Behind a robot's elbow there is an opening with a motor and cable plugs in it. This cover closes it and comes off whenever a fitter changes wiring.

Datum: the centre of the housing's flat rear face. The face's outline is 141 mm along x and 116 mm along y, strongly rounded, so that it passes the diagonals at about (55, 45). Be flush with it. M4 threads are at (±51, ±41). A soft seal, 1.5 mm free, must be squeezed to 1 mm.

The motor's end is 29 mm across and stands 18 mm out at (37, 0). Plugs and wires beside it need 25 mm. The cover swings with the elbow, so keep it within 40 mm of the face and round it off well.

White, for clean rooms, 800 a year.

This is a small domed lid with a given outline, so I mould it in white ABS with a 2.5 mm wall. It rises straight for 8 mm, then rounds over with a radius of about 26 mm to a crown 34 mm above its rim. Inside that leaves about 31 mm, enough for the wires to arch over the plugs.

The corners decide the screw wells. The outline passes only about 6 mm from each screw's centre, and a well has a 4.5 mm radius. A closed well would leave under 2 mm of wall at the rim and none where the dome curves in. So each well runs out through the corner as an open notch, which also gives a screwdriver a clear way in. The notch's inner corners are rounded. Its outer edges, where it cuts the dome, would be sharp on a cover that swings with the elbow, so they have a 0.5 mm radius all round.

Below each well a foot 8 mm across and 1 mm long stands on the housing and stops the seal's squeeze.

The part in FreeCAD (millimetres):

```python
"""Elbow cover, crown up. Its rim is on z = 0, 1 mm out from the housing's rear face.

ELBOW_ROWS holds the housing's sections in the housing's own axes; the cover takes its outline from the first.
"""

import math
import FreeCAD as App
import Part
from FreeCAD import Vector

ELBOW_OFFSET = 30
DRAFT = 1.5
SHELL_T = 2.5
GASKET_T = 1
COVER_FOOT_D = 8
SCREW_WELL = 4.5
WELL_FLOOR = 3
WELL_WALL = 2
WELL_HOLE = 5
WELL_CORNER = 0.7
NOTCH_EDGE = 0.5  # where a notch cuts the dome
CORNER_NOTCH = (14, 14)


def polar(radius, angle):
    return radius * math.cos(math.radians(angle)), radius * math.sin(math.radians(angle))


def corners(x, y, at=(0, 0)):
    return [(at[0] + a * x, at[1] + b * y) for a, b in ((1, -1), (1, 1), (-1, 1), (-1, -1))]


FORE_NECK_R = 56
ELBOW_FRONT = 71
ELBOW_BACK = -70
ELBOW_ROWS = [  # x, lowest y, highest y, far z, near z, fullness far and near
    *[(x, -52, 89, -58, 58, 0.4, 0.4) for x in (ELBOW_BACK - 6, ELBOW_BACK, -40)],  # the tail has its cover's outline, so that the wall backs the gasket all round
    (-2, -50, 89, -58, 58, 0.34, 0.34),
    (36, -35, 87, -57, 57, 0.12, 0.12),
    (58, -27, 86, -56, 56, 0.01, 0.01),
    (ELBOW_FRONT + 6, ELBOW_OFFSET - FORE_NECK_R, ELBOW_OFFSET + FORE_NECK_R, -FORE_NECK_R, FORE_NECK_R, 0, 0),
]
TAIL_DEPTH, TAIL_EDGE, TAIL_SCREWS = 34, 26, corners(51, 41)


def slab(at, notch, floor, wall=0, edge=0):
    """A well's slot from its screw out through the corner, narrowing by 1 degree down to its floor, with its floor edge rounded."""
    top = WELL_FLOOR + 40
    slope = math.tan(math.radians(1))
    r = SCREW_WELL + wall + (floor - WELL_FLOOR) * slope
    axis_top, wall_top = Vector(0, 0, top), Vector(0, r + (top - floor) * slope, top)
    corner, axis_floor = Vector(0, r, floor), Vector(0, 0, floor)
    if edge:
        half = math.radians(45.5)  # half the angle between wall and floor
        t = edge / math.tan(half)
        p = corner + Vector(0, math.sin(math.radians(1)), math.cos(math.radians(1))) * t
        q = corner - Vector(0, t, 0)
        middle = Vector(0, r - t + edge * math.cos(half), floor + edge - edge * math.sin(half))
        edges = [
            Part.makeLine(axis_top, wall_top),
            Part.makeLine(wall_top, p),
            Part.Arc(p, middle, q).toShape(),
            Part.makeLine(q, axis_floor),
            Part.makeLine(axis_floor, axis_top),
        ]
        profile = Part.Face(Part.Wire(edges))
    else:
        profile = Part.Face(Part.makePolygon([axis_top, wall_top, corner, axis_floor, axis_top]))
    end = profile.revolve(Vector(0, 0, 0), Vector(0, 0, 1), 180)
    run = profile.extrude(Vector(math.hypot(*notch), 0, 0))
    slot = end.multiFuse([run, run.mirror(Vector(0, 0, 0), Vector(0, 1, 0))]).removeSplitter()
    x, y = at
    angle = math.degrees(math.atan2(math.copysign(notch[1], y), math.copysign(notch[0], x)))
    place = App.Placement(Vector(x, y, 0), App.Rotation(Vector(0, 0, 1), angle))
    return slot.transformed(place.toMatrix())


def rod(d, z0, z1, at=(0, 0)):
    return Part.makeCylinder(d / 2, abs(z1 - z0), Vector(*at, min(z0, z1)))


def quadrant(centre, along, across, full):
    """A quarter of a section: an ellipse at fullness 0, nearly square at 1, leaning in by the draft."""
    half = [(1, 0), (1, 0.331 + 0.269 * full), (0.866 + 0.134 * full, 0.631 + 0.339 * full)]
    lean = math.tan(math.radians(DRAFT)) * across.Length / along.Length * min(1, 2 * full)
    curve = Part.BezierCurve()
    curve.setPoles([centre + along * (u * (1 - lean * v)) + across * v for u, v in half + [p[::-1] for p in half[::-1]]])
    return curve.toShape()


def cross_section(p, q, way, low, high, full_low, full_high, inset=0):
    """Four quadrants on the line from p to q, reaching from low to high along way."""
    centre = (Vector(*p) + Vector(*q)) * 0.5
    along = Vector(*q) - centre
    along = along * ((along.Length - inset) / along.Length)
    quarters = ((1, high - inset, full_high), (-1, high - inset, full_high), (-1, low + inset, full_low), (1, low + inset, full_low))
    return [quadrant(centre, along * side, Vector(*way) * reach, full) for side, reach, full in quarters]


def notch_edges(shape):
    """The curved edges where the wells cut the dome, clear of its rim, its crown and its seams on the axes."""
    found = []
    for e in shape.Edges:
        c = e.CenterOfMass
        if 0.5 < c.z < 31 and min(abs(c.x), abs(c.y)) > 1 and not isinstance(e.Curve, (Part.Line, Part.Circle)):
            found.append(e)
    return found


def with_wells(skin, room, screws, notch):
    """Outside and inside of a cover with a sunk well for each screw, and under it a foot that stands through the gasket. A well that notches the wall has its corners and outer edges rounded."""
    hollows = [slab(p, notch, WELL_FLOOR, edge=WELL_CORNER) for p in screws]
    outside = skin.cut(hollows)
    bosses = [slab(p, notch, -2, WELL_WALL) for p in screws]
    foot_r = COVER_FOOT_D / 2
    feet = [Part.makeCone(foot_r - GASKET_T * math.tan(math.radians(3)), foot_r, GASKET_T, Vector(x, y, -GASKET_T)) for x, y in screws]
    inside = room.cut(bosses)
    inside = inside.makeFillet(SHELL_T / 2, notch_edges(inside))
    outside = outside.makeFillet(NOTCH_EDGE, notch_edges(outside))
    return outside.fuse(feet).cut([rod(WELL_HOLE, -2, WELL_FLOOR + 1, p) for p in screws]), inside


def tail_section(z, inset):
    _, y0, y1, *rest = ELBOW_ROWS[0]
    return Part.Wire(cross_section(((y0 - y1) / 2, 0, z), ((y1 - y0) / 2, 0, z), (0, 1, 0), *rest, inset))


def tail_dome(inset, start):
    r, straight = TAIL_EDGE - inset, TAIL_DEPTH - TAIL_EDGE
    rounding = [polar(r, a) for a in (3, 20, 37, 54, 71, 86)]
    sections = [tail_section(start, inset)] + [tail_section(straight + up, TAIL_EDGE - out + 0.4) for out, up in rounding]
    return Part.makeLoft(sections, True, False, False, 8)


outside, inside = with_wells(tail_dome(0, 0), tail_dome(SHELL_T, -1), TAIL_SCREWS, CORNER_NOTCH)
result = outside.cut(inside)
Part.show(result)
```
